A labeling machine's cabinet has a welded steel frame. This rail closes the frame at the top, once at the front and once at the back, and carries the deck. Positions count from the middle of the rail's length and its centreline.

- It fits between two 40 mm square corner posts whose facing sides are 720 mm apart, flush with them on the outside and on top.
- The deck lies on it and is held by M8 screws at ±250 mm, on the centreline. It must come off for service.
- At the front, two magnetic door catches hang under the rail. Their M4 screws sit at ±33 and ±67 mm, 6 mm behind the centreline. Each catch pulls with 40 N.
- Load from the deck: up to 450 N, at worst at mid-span.
- Dry indoor hall.
- 200 a year; one version for front and back is preferred.

The posts settle the section: 40 × 40 tube, here with a 2 mm wall, sawn to 720 mm from S235 so that it welds to them. Taken as simply supported, 450 N at mid-span gives 450 × 720 / 4 = 81,000 N mm. Even with a catch hole in the lower wall the section modulus is about 3,200 mm³, so the stress stays near 25 MPa.

What the wall can't do is hold a thread. Two millimetres is only 1.6 turns of M8. So the rail is drilled for rivet nuts: two Ø11 holes on top for the deck and four Ø6 holes below for the catches, each with a 0.5 mm lead-in for the nut's countersunk head.

Both rails get all six holes. The rear one doesn't use its lower four, but there is then one part to saw, drill and stock. It is powder coated with the welded frame.

CAD program (build123d, mm):

```python
"""Top cross rail."""

from build123d import *

DOWN = (0, 0, -1)
UP = (0, 0, 1)
SIDES = (-1, 1)
CUT = Mode.SUBTRACT
RIVET_NUT = {4: (6, 11), 5: (7, 12), 8: (11, 17)}  # hole, length
LEAD_IN = 0.5
CAB_W = 800
TUBE, TUBE_WALL, TUBE_R = 40, 2, 3
OPEN_W = CAB_W - 2 * TUBE
CATCH_X = 50
CATCH_Y = 26
CATCH_HOLES = 34
DECK_SCREW_X = 250


def on(point, way):
    """A place on a face; its z points out of the face."""
    return Plane(origin=point, z_dir=way).location


def square(a, b):
    return [(i * a / 2, j * b / 2) for i in SIDES for j in SIDES]


def drill(points, way, d, depth):
    with Locations(*[on(p, way) for p in points]):
        Hole(d / 2, depth)


def countersink(points, way, d, wide):
    with Locations(*[on(p, way) for p in points]):
        Cone(d / 2, wide / 2, (wide - d) / 2, align=(Align.CENTER, Align.CENTER, Align.MAX), mode=CUT)


def seat(points, way, d, depth):
    """A bore with a lead-in."""
    drill(points, way, d, depth)
    countersink(points, way, d, d + 2 * LEAD_IN)


CATCH_XS = [a + b for a, b in square(2 * CATCH_X, CATCH_HOLES)]


def frame_tube(plane, length):
    with BuildSketch(plane) as section:
        RectangleRounded(TUBE, TUBE, TUBE_R)
        RectangleRounded(TUBE - 2 * TUBE_WALL, TUBE - 2 * TUBE_WALL, TUBE_R - TUBE_WALL, mode=CUT)
    extrude(section.sketch, length / 2, both=True)


def rivet_nut_holes(points, way, m):
    seat(points, way, RIVET_NUT[m][0], TUBE_WALL)


with BuildPart() as rail:
    frame_tube(Plane.YZ, OPEN_W)
    rivet_nut_holes([(s * DECK_SCREW_X, 0, TUBE / 2) for s in SIDES], UP, 8)
    rivet_nut_holes([(x, CATCH_Y - TUBE / 2, -TUBE / 2) for x in CATCH_XS], DOWN, 4)

result = rail.part
```
